We need the short pipe through which the hose's water enters a washing drone, one per aircraft, 300 a year.

Measure down from the seat on the aircraft, which is 133 mm above the ground. The port there is M20 × 1.5, threaded 14 mm deep, and seals on a flat ring of 20 × 26 × 1.5 mm. The passage behind it narrows to 14 mm.

At the lower end the customer's brass hose elbow screws in. It has a male R 1/2 thread 15 mm long. Its body reaches 26 mm below your pipe's end, with the hose axis 15 mm below that end. Keep all of it at least 40 mm off the ground.

Pressure is 10 bar. The hose's weight hangs elsewhere, but expect a sideways tug of 100 N on it. The hose elbow gets changed in the field, so the pipe must be easy to hold.

The pipe joins two threads on one axis, so it is turned from 6061 bar in two chuckings.

The top is an M20 × 1.5 stud 13 mm long with a relief behind it, so that the 26 mm shoulder comes down flat on the sealing ring. The lower end widens to 34 mm, which leaves 6.5 mm of wall outside the Rp 1/2 thread; a taper thread wedges outward as it tightens. That thread is 17 mm long for a plug of 15. The hole under it is drilled 18.6 mm. Diameter less pitch, the rule for metric threads, would give 19.25 mm when rounded up to a quarter, which is 0.6 mm too much for Rp 1/2 and would leave the thread shallow. The bore is 12 mm, which leaves 2.8 mm of wall in the stud's relief.

At 58 mm long, with the ring and the elbow's 26 mm, the lowest point is 47 mm above the ground.

The weakest section is the relief, 17.7 mm round a 12 mm bore. A tug of 100 N acts 73 mm below the shoulder: 7.3 N m over 429 mm³ is 17 MPa. Two flats, 22 mm across, take a spanner while the elbow is turned.

CAD program (CadQuery, mm):

```python
"""Inlet pipe. z = 0 is the shoulder, 1.5 below the aircraft's seat, and z points down to the ground."""

import cadquery as cq

SIDES = (1, -1)


def turned(outline):
    """A round solid from its outline, as (diameter, z) from axis to axis."""
    return cq.Workplane("XZ").polyline([(d / 2, z) for d, z in outline]).close().revolve(360, (0, 0), (0, 1))


HALF_INCH_PIPE = 20.955  # R 1/2, ISO 7-1
HALF_INCH_DRILL = 18.6  # under Rp 1/2, which is cut deeper than a metric thread of its pitch
DRILL_POINT = 0.3

WATER_D = 12
PORT_THREAD = 20
PORT_L = 13
STUD_RELIEF = 3.5
STUD = [(PORT_THREAD - 2, -PORT_L), (PORT_THREAD, 1 - PORT_L), (PORT_THREAD, -STUD_RELIEF), (17.7, -STUD_RELIEF), (17.7, 0)]
FERRULE_D = 34
INLET_L = 58  # a hose elbow in its end turns the hose aft, and stays 47 clear of the ground
INLET_OUTSIDE = [
    (0, -PORT_L),
    *STUD,
    (26, 0),
    (26, 30),
    (FERRULE_D, 34),
    (FERRULE_D, INLET_L - 1),
    (FERRULE_D - 2, INLET_L),
    (0, INLET_L),
]
INLET_PORT = [  # Rp 1/2
    (0, INLET_L),
    (HALF_INCH_PIPE, INLET_L),
    (HALF_INCH_PIPE, INLET_L - 17),
    (HALF_INCH_DRILL, INLET_L - 17),
    (HALF_INCH_DRILL, INLET_L - 20),
    (0, INLET_L - 20 - DRILL_POINT * HALF_INCH_DRILL),
]
FLATS_W = 12
STUD_FLATS = (22, 10)

across, middle = STUD_FLATS
flats = (
    cq.Workplane("XY", origin=(0, 0, middle))
    .pushPoints([(side * (across + FERRULE_D) / 2, 0) for side in SIDES])
    .box(FERRULE_D, FERRULE_D, FLATS_W)
)

pipe = (
    turned(INLET_OUTSIDE)
    .faces("<Z")
    .workplane(origin=(0, 0, -PORT_L))
    .hole(WATER_D)
    .cut(flats)
    .cut(turned(INLET_PORT))
)

result = pipe
```
